For launch, an 8 mm tie rod clamps three folded solar panels with 18 kN. After release a spring draws the rod out into a tube on the outermost panel. This piece is the foot of that tube.

Zero is the panel's outer face. The panel is a soft sandwich with a 24.2 mm hole. From behind, a metal spigot 24 mm across, bored 12, fills that hole up to -10 mm. The tube is 73 mm outside with a 1.6 mm wall. Inside it, a steel sleeve of 12.7 mm with a 2.1 mm wall starts at +10 and passes the whole clamping force down to you. The spring, 16 mm across, needs a seat at +18 and pushes with up to 24 N. All pieces are bonded. Two a year, for vacuum.

The clamping force must not reach the sandwich. The base therefore has a 24 mm spigot that goes 10 mm into the panel and stands on the metal spigot from behind. The load runs straight down: 18 kN over their common ring, 23 mm outside after the broken edge and 12 inside, is 60 MPa.

The sleeve is the hard spot. The rod hole's broken edge leaves it 64.5 mm² to stand on, so it presses with 279 MPa, about the yield of 6061-T6. It stands in a pocket 12.85 mm wide and 8 deep, with solid metal round and under it; a clamping test must show that it doesn't sink in.

Every surface is round on one axis, so the piece is turned from bar. A 3 mm flange, as wide as the tube, rests on the panel and carries the tube's end. Above it a 69.7 mm spigot, 15 mm long, centres the tube and gives the glue its length. That size has 0.15 mm of play in the tube's nominal bore, and a drawn tube can be tighter than that. So each tube's bore is measured first, at its narrowest, and its spigot is turned 0.15 mm smaller; base and tube then stay together as a pair. The model shows the spigot for the nominal bore. Its top, at 18 mm, seats the spring. An 8.5 mm hole lets the rod through.

CAD program (FreeCAD, mm):

```python
"""Catcher base."""

import FreeCAD as App
import Part
from FreeCAD import Vector

PANEL_T = 17
PAD_T = 1.52
SPOOL_D = 24
CATCHER_D = 73.025
CATCHER_WALL = 1.6
SLEEVE = (12.7, 2.1)


def stepped(z, *steps, bore=False, edge=0.5):
    """A turned outline as (d, z), from z on through (diameter, up to) steps, with a lead-in on each edge that stands out."""
    points, way = [], -1 if bore else 1
    for k, (d, end) in enumerate(steps):
        before, after = (steps[j][0] if 0 <= j < len(steps) else d - 9 * way for j in (k - 1, k + 1))
        a, b = (min(edge, (d - other) * way / 4) if (d - other) * way > 1 else 0 for other in (before, after))
        points += [(d - 2 * a * way, z)] * (a > 0) + [(d, z + a), (d, end - b)] + [(d - 2 * b * way, end)] * (b > 0)
        z = end
    return points


def half_section(outside, bore):
    points = [Vector(d / 2, 0, z) for d, z in [*outside, *bore[::-1]]]
    return Part.Face(Part.makePolygon(points + points[:1]))


def turned(outside, bore):
    return half_section(outside, bore).revolve(Vector(0, 0, 0), Vector(0, 0, 1), 360)


CATCHER_BORE = CATCHER_D - 2 * CATCHER_WALL - 0.15  # for the nominal tube; each spigot is turned 0.15 under its own tube's measured bore
SLEEVE_Z = 10
SPRING_SEAT = 18
CATCHER_BASE = (stepped(-PAD_T - PANEL_T / 2, (SPOOL_D, 0), (CATCHER_D, 3), (CATCHER_BORE, SPRING_SEAT)),
                stepped(-PAD_T - PANEL_T / 2, (8.5, SLEEVE_Z), (SLEEVE[0] + 0.15, SPRING_SEAT), bore=True, edge=0.2))


def make_catcher_base():
    return turned(*CATCHER_BASE)


result = make_catcher_base()
Part.show(result)
```
